A robot arm has to be fixed to a workshop floor whose four M16 anchors stand on a 520 mm square, and this piece lies between the two. Measured from its centre, the robot's cast foot takes four M16 screws on a 330 mm square, which reach 16.5 mm below the foot, and two 12 mm locating pins at x ±186, y 139. An O-ring of about 390 mm diameter under the foot seals against the top face, and a small cable bracket needs two M5 screws 20 mm apart along x, centred at x −200, y 274. A hard stop tips the robot with 4,500 N·m. The floor is wet at times, the whole robot has to stay light enough for a small forklift, and we need 1,000 a year.

The anchors stand 95 mm outside the foot screws, so the piece works as a plate in bending. The pair of anchors on the lifting side holds 4,500 / 0.52 = 8.7 kN, which makes 820 N·m at the line of the foot screws. Across a 600 × 20 mm section, less two threads, that is about 22 MPa. Even if only a third of the width carried it, S235 would be far from yield.

So thread length sets the thickness: 20 mm holds all 16.5 mm of each M16 screw, and the plate weighs 56 kg. At 600 mm square it leaves 40 mm outside the anchor centres.

Laser cutting gives the outline, its 25 mm corners and the four 18 mm anchor holes. Threads and pin holes need better walls than a laser leaves, so they are drilled, then tapped or reamed right through. The top edge is broken by 0.3 mm for hands, and paint keeps off rust.

CAD program (CadQuery, mm):

```python
"""Floor plate."""

import cadquery as cq

EDGE_BREAK = 0.3  # on the cut edges that a hand meets; on castings it is milled, but not drawn
CLEAR = {3: 3.4, 4: 4.5, 5: 5.5, 6: 6.6, 8: 9, 10: 11, 12: 13.5, 16: 18}

FLOOR_PLATE, FLOOR_PLATE_T, ANCHOR_SPAN = 600, 20, 520
FOOT_BOLT_SPAN = 330
BRACKET_SCREWS = ((-10, 0), (10, 0))
FOOT_PINS = ((186, 139), (-186, 139))  # the base takes the first in a reamed hole and the second in a slot
FLOOR_BRACKET_HOLES = [(x - 200, y + 274) for x, y in BRACKET_SCREWS]

floor = (
    cq.Workplane("XY")
    .rect(FLOOR_PLATE, FLOOR_PLATE)
    .extrude(-FLOOR_PLATE_T)
    .edges("|Z")
    .fillet(25)
    .faces(">Z")
    .edges()
    .chamfer(EDGE_BREAK)
)

floor = (
    floor.faces(">Z")
    .workplane(origin=(0, 0, 0))
    .rarray(ANCHOR_SPAN, ANCHOR_SPAN, 2, 2)
    .hole(CLEAR[16])
    .rarray(FOOT_BOLT_SPAN, FOOT_BOLT_SPAN, 2, 2)
    .hole(16)
    .pushPoints(FOOT_PINS)
    .hole(12)
    .pushPoints(FLOOR_BRACKET_HOLES)
    .hole(5)
)

result = floor
```
